Guide the shaft of a sliding hand grip on a lifting manipulator. One guide sits in a hollow rail at each end of the grip.

- Rail: 50 mm deep along the shaft, 3 mm walls, with a reamed 22 mm hole through both. Beyond the lower rail's far side only 6 mm is free.
- Shaft: 16 mm, bright stainless steel. It slides 8 mm each way from the middle, many times an hour, and must not stick or rattle.
- A coil spring of 22 mm outside diameter, round the shaft, pushes against the guide from the grip's side.
- The grip's end is a ring from 24 to 31 mm in diameter, 11 mm from the rail when at rest. The guide has to stop it after 8 mm, against up to 300 N.
- Oil mist and coolant; nobody will lubricate it.
- 60 a year.

Acetal slides dry on stainless steel, hardly swells in coolant, and makes a quiet stop for the grip.

The body is 50 mm long and fills the rail, so both walls hold it and the shaft is guided over the full depth. At 22.08 mm it presses into the 22 mm holes, and a 1 mm chamfer starts it. Pressing closes the bore a little, by 0.08 mm at most. The bore is therefore turned to 16.3 mm, which still leaves over 0.2 mm of play and cannot bind.

The flange does three jobs. It keeps the bush from being pushed through the rail, it seats the spring, and it stops the grip. The grip rests 11 mm from the rail and may move 8, so the flange is 3 mm thick. At 30 mm in diameter it meets the grip's ring between 24 and 29 mm. The pressure is 300 / 208 = 1.4 MPa, which is harmless to acetal.

It is turned complete from rod.

The part in build123d (millimetres):

```python
"""Handle bush."""

from build123d import *

RAIL = (50, 40, 3)
BUSH_BORE = 16.3
BUSH_D = 22
BUSH_FLANGE = 30
BUSH_FLANGE_T = 3


def half(*points):
    """Half section of a round piece from (diameter, z); a third number chamfers that corner, or rounds it if negative."""
    spots, line = [Vector(p[0] / 2, p[1]) for p in points], []
    for k, (p, here) in enumerate(zip(points, spots)):
        beside = (spots[k - 1], spots[(k + 1) % len(spots)])
        line += [here + (b - here).normalized() * p[2] for b in beside] if len(p) > 2 and p[2] > 0 else [here]
    with BuildSketch(Plane.XZ) as s:
        with BuildLine():
            Polyline(*line, close=True)
        make_face()
        for p, here in zip(points, spots):
            if len(p) > 2 and p[2] < 0:
                fillet(s.vertices().sort_by_distance(here)[0], -p[2])
    return s.sketch


bore, end = BUSH_BORE, -RAIL[0]
with BuildPart() as p:
    revolve(half((bore, end, 0.5), (BUSH_D + 0.08, end, 1), (BUSH_D + 0.08, 0), (BUSH_FLANGE, 0), (BUSH_FLANGE, BUSH_FLANGE_T, 0.5), (bore, BUSH_FLANGE_T, 0.5)), axis=Axis.Z)

result = p.part
```
